- This deck divides an air shower cabinet: suction chamber and hanging fan below, filter chambers above.
- Datum: x outward from the passage face, y from the cabinet's middle, z from the deck's top (mm).
- Cabinet walls: x 1.2 and 218.8, y ±423.8; a seam reaches in to x 209 at y 0. Below z -20 the passage wall carries screws and a cable shelf.
- A filter seat stands on top, x 117 to 132, over the full length.
- Fan outlet: x 128 to 196, y -155 to -35, sealed from below by a sponge pad reaching 10 further all round.
- Four fan mounts, M6, bolted from below at x 138 and 186, y -180 and 260. With the filter in, the top is out of reach.
- A 25 mm conduit passes at (175, 380).
- Load: 9 kg fan turning at 2750 rpm; 750 Pa behind the seat.
- 800 a year.

The fan's bolts come from below, and with the filter in nobody can reach a nut above, so the threads must be in the deck. I take 2 mm stainless 304, turret punched and bent: the turret also forms the collars. Each M6 collar stands 2 mm over the sheet and gives 4 mm of thread, four turns at 1 mm pitch. The static load is 9 x 9.81 / 4 = 22 N a mount.

The collars are drawn upward, which leaves the underside flat for the mounts and the sponge pad.

The air opening is 64 x 120 mm, 4 mm narrower than the fan's mouth. It starts at x 132, right behind the filter seat, so no air gets past to the clean side.

Edges 15 mm deep hang down for welding to the walls and stay above the cable shelf. The tray is 217.1 x 846.6 mm, with 0.5 mm to spare in the width and at each end.

Left open, the notch for the seam, 7 mm wide, and the four corner reliefs, 4 mm square, would leak into the suction chamber. I have them TIG welded shut with filler rod, like the gaps along the walls, once the deck is in the cabinet; the model shows them as cut.

The model, in build123d:

```python
"""Fan deck. Its flanges hang down from z = 0. The fan blows through it behind the filter seat."""

import math
from build123d import *

MODULE = 850
DEPTH = 220  # of a side cabinet
SHEET, PLATE, HEAVY = 1.2, 2, 3
COLLAR = {SHEET: (4, 1.2), PLATE: (4, 1.6), HEAVY: (6, 2.4)}  # thread and height of each gauge's tapped collar; all match a nut but the thinnest, which holds only covers
MITRE_GAP = 0.4  # between the lips of a pan, and at its lapped corners
NEST = 0.5  # the gap beside a folded pan in the piece that takes it; it lies against one side, and the weld or the glue fills the rest
SEAM = 11
FLANGE = 15
SEAM_SLOT = (SEAM + 1, 7)  # where the deck passes the seam: depth from the cabinet's outer face, and width
# That slot and the deck's four corner reliefs are welded shut in the cabinet, but drawn as cut
CONDUIT_D = 25
CONDUIT_AT = (175, 380)
SEAT_X = 130
FAN_X = 196
FAN_Y = 60
SCROLL_W = 68
SCROLL = (215, 195, 175, 158)  # from the axis to the wrap: outlet side, bottom, far side, top
OUTLET = (95, SCROLL[0])
FAN_BOLT_X = (-200, 240)
FAN_BOLT_PITCH = 48
FAN_COLLAR = (6, 2)
FAN_BOLTS = [(x, (SCROLL_W + s * FAN_BOLT_PITCH) / 2) for x in FAN_BOLT_X for s in (-1, 1)]
X, Y, Z = Vector(1, 0, 0), Vector(0, 1, 0), Vector(0, 0, 1)
STANDING = (Align.CENTER, Align.CENTER, Align.MIN)


def facing(point, way=Z, across=None):
    """A place at point, with its z along way and its x along across."""
    return Plane(Vector(point), x_dir=across or (Y if abs(way.X) > 0.5 else X), z_dir=way).location


def grid(pitch, count=(2, 2), at=(0, 0)):
    return [(at[0] + (i - (count[0] - 1) / 2) * pitch[0], at[1] + (j - (count[1] - 1) / 2) * pitch[1]) for i in range(count[0]) for j in range(count[1])]


def holes(spots, d, depth, way=Z):
    with Locations(*[facing(spot, way) for spot in spots]):
        Cylinder(d / 2, depth, align=STANDING, mode=Mode.SUBTRACT)


def bosses(spots, d, length, way=Z):
    with Locations(*[facing(spot, way) for spot in spots]):
        Cylinder(d / 2, length, align=STANDING)


def collars(spots, t, way=Z, size=None):
    """Tapped collars, drawn through the sheet from the face on which the spots lie."""
    thread, height = size or COLLAR[t]
    bosses(spots, thread + t, t + height, way)
    holes(spots, thread, t + height, way)


def block(xs, ys, zs, mode=Mode.ADD):
    """A box from three ranges; a single number is a width about the middle."""
    ranges = [sorted(r) if isinstance(r, tuple) else (-r / 2, r / 2) for r in (xs, ys, zs)]
    with Locations(tuple(low for low, high in ranges)):
        Box(*(high - low for low, high in ranges), align=Align.MIN, mode=mode)


def strip(points, t=SHEET):
    """The section of formed sheet. One face runs through the points, with the metal on its left; a corner (u, v) has an inside radius of t, and (u, v, r) of r."""
    spots = [Vector(p[:2]) for p in points]
    ways = [(b - a).normalized() for a, b in zip(spots, spots[1:])]
    with BuildSketch() as section:
        with BuildLine():
            for side in (0, t):
                at = spots[0] + Z.cross(ways[0]) * side
                for point, spot, before, after in zip(points[1:], spots[1:], ways, ways[1:]):
                    turn = math.atan2(before.cross(after).Z, before.dot(after))
                    inside = point[2] if len(point) > 2 else t
                    radius = inside + t if turn > 0 else -inside
                    centre = spot - before * (radius * math.tan(turn / 2)) + Z.cross(before) * radius
                    arc = [centre - Z.cross(way.normalized()) * (radius - side) for way in (before, before + after, after)]
                    if (arc[0] - at).length > 1e-6:
                        Line(at, arc[0])
                    ThreePointArc(*arc)
                    at = arc[2]
                Line(at, spots[-1] + Z.cross(ways[-1]) * side)
            for end in (0, -1):
                Line(spots[end], spots[end] + Z.cross(ways[end]) * t)
        make_face()
    return section.sketch


def channel(width, depth, length, t=SHEET, lip=0, radius=None):
    """A folded channel along y: its web lies on z = 0 and its legs point up."""
    edge = [(width / 2, 0), (width / 2, depth)] + ([(width / 2 - lip, depth)] if lip else [])
    path = [(side * u, v, radius or t) for side in (-1, 1) for u, v in edge[::side]]
    with BuildPart() as part:
        extrude(Plane.XZ * strip(path, t), length / 2, both=True)
    return part.part


def pan(width, length, depth, t=SHEET, lips=(0, 0), radius=None, laps=(0, 0)):
    """A sheet on z = 0, folded up on all four sides. Lips turn inward from its sides and its ends, and are mitred where they meet.

    laps: how far its sides and its ends run on past their folds, above a relief, to shut the corners.
    """
    corner = t + (radius or t)
    with BuildPart() as part:
        add(channel(width, depth, length - 2 * corner, t, lips[0], radius))
        add(channel(length, depth, width - 2 * corner, t, lips[1], radius), rotation=(0, 0, 90))
        for side in (-1, 1):
            xs, ys = ((side * (size / 2 - t), side * size / 2) for size in (width, length))
            if laps[0]:
                block(xs, length - 2 * (corner - laps[0]), (corner + t, depth))
            if laps[1]:
                block(width - 2 * (corner - laps[1]), ys, (corner + t, depth))
        if all(lips):
            with BuildSketch(Plane.XY.offset(depth - t)):
                for x, y in grid((width, length)):
                    with Locations((x, y)):
                        Rectangle(4 * max(lips), MITRE_GAP, rotation=math.copysign(45, x * y))
                Rectangle(width - 2 * corner, length - 2 * corner, mode=Mode.INTERSECT)
            extrude(amount=t, mode=Mode.SUBTRACT)
    return part.part


def deck(t):
    """The pan that closes a cabinet's section; x = 0 is the cabinet's inner face, and the pan lies against the passage wall."""
    with BuildPart() as part:
        with Locations(((DEPTH - NEST) / 2, 0)):
            add(pan(DEPTH - 2 * SHEET - NEST, MODULE - 2 * (SHEET + NEST), FLANGE, t))
        block((DEPTH - SEAM_SLOT[0], DEPTH), SEAM_SLOT[1], (0, FLANGE), Mode.SUBTRACT)
    return part.part


with BuildPart() as part:
    add(deck(PLATE), rotation=(180, 0, 0))
    holes([CONDUIT_AT], CONDUIT_D + 0.2, PLATE, -Z)
    block((SEAT_X + PLATE, FAN_X), (FAN_Y - OUTLET[1], FAN_Y - OUTLET[0]), (-PLATE, 0), Mode.SUBTRACT)
    collars([(FAN_X - z, FAN_Y - x, -PLATE) for x, z in FAN_BOLTS], PLATE, size=FAN_COLLAR)

result = part.part
```
